The shaft joins the spinning bell of a drone motor to its two ball bearings and passes on 7.8 N of upward thrust at up to 8,000 rpm. With zero at the motor's mounting face, the 3 mm bearing bores lie from 0 to 4 mm and 19 to 23 mm, with 0.5 mm shims outside both; above 23.5 mm a 2.97 mm bore in the bell's cap, closed at 30.5 mm, grips the shaft, and below the lower shim a 0.6 mm circlip for a 2.3 mm groove holds it. It must slide through the bearings by hand, may reach 4 mm below the mounting face, and is needed 60,000 times a year in outdoor air.

One ground diameter does both jobs. At 2.99 mm the shaft slides through the bearings with 0.01 mm of play, and sits 0.02 mm tight in the cap's bore. No fitting force crosses the balls.

I take stainless steel 420: it hardens, so the inner rings don't wear it, and it resists damp air. The ends and groove are turned first; the rod is then hardened and ground centreless, which suits a plain cylinder without steps.

The shaft runs from -2.5 to 29.5 mm, 32 mm in all. That puts 6 mm into the cap and stops 1 mm short of the bore's end. The groove is 0.65 mm wide for the 0.6 mm clip and reaches down to 1.1 mm below the mounting face, right under the shim. Its 2.3 mm core has 4.2 mm² of area, so 7.8 N gives only 2 MPa. Chamfers of 0.3 mm lead both ends in.

CAD program (build123d, mm):

```python
"""Motor shaft."""

from build123d import *

BEARING_BORE = 3
SHAFT_PLAY = 0.01  # the shaft slides through both bearings, so that no fitting force crosses their balls
SHAFT_D = BEARING_BORE - SHAFT_PLAY
SHIM_T = 0.5
SHAFT_END = -2.5
SHAFT_TOP = 29.5
CLIP_D, CLIP_T, GROOVE_W = 2.3, 0.6, 0.65


def outline(points, plane=Plane.XY, radius=0):
    """A polygon. A third number on a point is the radius of that corner."""
    clockwise = sum(a[0] * b[1] - b[0] * a[1] for a, b in zip(points, [*points[1:], points[0]])) < 0
    with BuildSketch(plane) as sketch:
        Polygon(*[p[:2] for p in (points[::-1] if clockwise else points)], align=None)
        for x, y, r in ((*p, radius)[:3] for p in points):
            if r:
                fillet(sketch.vertices().sort_by_distance((x, y, 0))[0], r)
    return sketch.sketch


def half_section(points):
    """(radius, z) points, to revolve about Z."""
    return outline(points, Plane.XZ)


r, groove = SHAFT_D / 2, -SHIM_T - CLIP_T
with BuildPart() as part:
    revolve(half_section([(0, SHAFT_END), (r - 0.3, SHAFT_END), (r, SHAFT_END + 0.3), (r, groove), (CLIP_D / 2, groove),
                          (CLIP_D / 2, groove + GROOVE_W), (r, groove + GROOVE_W), (r, SHAFT_TOP - 0.3), (r - 0.3, SHAFT_TOP), (0, SHAFT_TOP)]))

result = part.part
```
